Fourteen magnets circle the stator of a small outrunner motor. Design the ring that holds them from outside and closes their magnetic circuit. All heights are from the mounting face.

Each magnet is 7 mm high, 4.5 mm wide, 1.6 mm thick and 0.38 g. The magnets stand from 6.8 to 13.8, with their outer faces at 13.28 mm radius, and are glued. An aluminium spoked top with a rim of 27.47 mm diameter is pressed in from above. The rim spans 13.8 to 16.3 and must stop exactly at 13.8.

On a full battery, at 25.2 V, the motor reaches 47,880 rpm unloaded, with 0.22 N m at peak. It works in the open, in damp grass and dust, and the ring's mass slows every change of speed. Four motors a craft mean 8,000 a year.

Closing a magnetic circuit needs iron, which rules out aluminium. I turn the ring from mild steel S235 and nickel-plate it against rust.

The bore is 26.6 mm, which leaves 0.02 mm for glue behind the magnets. The outside is 29 mm, so the wall behind them is 1.2 mm. At full speed a magnet pushes outward with 0.00038 × 0.0125 × 5,014² = 119 N. Fourteen of them put 14 × 119 / (2π) = 265 N into the wall. Over 1.2 × 7 mm that is 32 MPa, and the ring's own spin adds about 38 MPa. The steel yields at 235 MPa.

Above 13.8 the bore opens to 27.4 mm. The 0.4 mm shoulder stops the rim at its height, and 0.07 mm of interference holds it. That stretches the 0.8 mm wall there harder than the spin does, so the fit is to be tested. Chamfers of 0.3 mm lead in the rim and the magnets. The ring reaches down to 6.2, just past the magnets' ends, and its lower outside edge tapers to shed some mass.

CAD program (build123d, mm):

```python
"""Flux ring."""

from build123d import *

STATOR_D = 23
AIR_GAP = 0.2
MAGNET_T = 1.6
RING_D, RING_Z, RING_TOP, RING_EDGE, RING_TAPER = 29, 6.2, 16.6, 0.2, (0.6, 1.2)
LEAD_IN = 0.3
RING_BORE = STATOR_D + 2 * (AIR_GAP + MAGNET_T)
RIM_Z = 13.8
RIM_SEAT_D = 27.4


def turned(profile):
    """The face that is revolved for a profile of (radius, z) corners."""
    return Plane.XZ * Face(Wire.make_polygon(profile))


out, bore, seat, c = RING_D / 2, RING_BORE / 2, RIM_SEAT_D / 2, RING_EDGE
with BuildPart() as ring:
    revolve(turned([(bore + LEAD_IN, RING_Z), (out - RING_TAPER[0], RING_Z), (out, RING_Z + RING_TAPER[1]), (out, RING_TOP - c), (out - c, RING_TOP),
                    (seat + LEAD_IN, RING_TOP), (seat, RING_TOP - LEAD_IN), (seat, RIM_Z), (bore, RIM_Z), (bore, RING_Z + LEAD_IN)]), Axis.Z)

result = ring.part
```
